When the waist of a welding robot overruns its range, a lug on the turning turret has to be caught by a part that stands in the cast iron base, 150 mm from the waist axis, in a hole 20 mm across and 40 mm deep. With the machined face round that hole as zero, a urethane sleeve of 20.15 mm bore surrounds the part from 5 to 29 mm up, the lug meets the sleeve over this height, and the turret's ceiling is 39 mm up, with a 34 mm hatch that can be turned over the part and also passes the sleeve, 30 mm across. The drive can push with 930 N m; a full-speed overrun of 220 J may bend the part but not break it, and it must then come out from above; 1,500 are needed a year.

The drive's peak gives 930 / 0.15 = 6.2 kN, acting at the sleeve's middle, 17 mm above the face. On a 20 mm round that is 6,200 × 17 / 785 = 134 MPa, so normal pushes leave it straight.

The overrun is far harder. I choose 42CrMo4, which yields and bends before it breaks. The force may reach about 59 kN, an estimate to be tested, or 188 MPa of shear over 314 mm².

The post is a plain turned bar 69 mm long: 40 mm in the base and 29 mm above, level with the sleeve's top. Its diameter is 20.01 mm, which gives 0.01 mm of press in the hole and still enters the sleeve. Both ends have 1 mm chamfers to start the press. An M8 thread in the top, 10 mm deep, takes a puller, which is meant to draw a bent post through the hatch without dismantling the base. That is why the press is so light: with 0.04 mm the iron would grip at about 135 MPa over 2,500 mm², which at a friction of 0.12 takes 40 kN to draw, and an M8 screw of class 8.8 bears 21 kN. So the post is ground to 0.01 mm over its hole. The iron then grips at about 34 MPa over the 2,260 mm² that the flat described below leaves, and 9 kN draws a straight post. That leaves 12 kN for the drag of a bent one; the test of the overrun must show whether it is enough.

A flat 0.5 mm deep along the buried 40 mm lets the air out of the blind hole as the post is pressed in; shut in, the air could push so lightly pressed a post back up. The post is fitted with its flat toward the waist axis. The lug pushes at right angles to that, so the flat takes almost nothing from the strength in bending. The post is blackened against rust.

CAD program (CadQuery, mm):

```python
"""Waist stop post."""

import math
import cadquery as cq

PITCH = 1.25  # ISO 261
TAP_DRILL = 6.8
DRILL_POINT = 140
PRESS = 0.01  # on the diameter; light enough for the puller's M8 screw

# A steel post pressed into a casting, with a urethane sleeve at its top and a thread for a puller.
d, sunk, height = 20, 40, 29
edge = 1
puller_d, puller_depth = 8, 10
AIR_FLAT = 0.5  # depth of the flat that lets the air out of the blind hole

post = (
    cq.Workplane("XY", origin=(0, 0, -sunk))
    .circle((d + PRESS) / 2)
    .extrude(sunk + height)
    .edges("%CIRCLE")
    .chamfer(edge)
)

deep = puller_depth + 2 * PITCH
point = TAP_DRILL / 2 / math.tan(math.radians(DRILL_POINT / 2))
puller = (
    cq.Workplane("XZ", origin=(0, 0, height))
    .polyline([
        (0, 0.2),
        (puller_d / 2, 0.2),
        (puller_d / 2, -puller_depth),
        (TAP_DRILL / 2, -puller_depth),
        (TAP_DRILL / 2, -deep),
        (0, -deep - point),
    ])
    .close()
    .revolve(360, (0, 0, 0), (0, 1, 0))
)

flat_x = AIR_FLAT - (d + PRESS) / 2  # on the side of the waist's axis, as the lug pushes along Y
flat = cq.Workplane("XY", origin=(flat_x - 5, -10, -sunk - 1)).box(5, 20, sunk + 1, centered=False)

result = post.cut(puller).cut(flat)
```
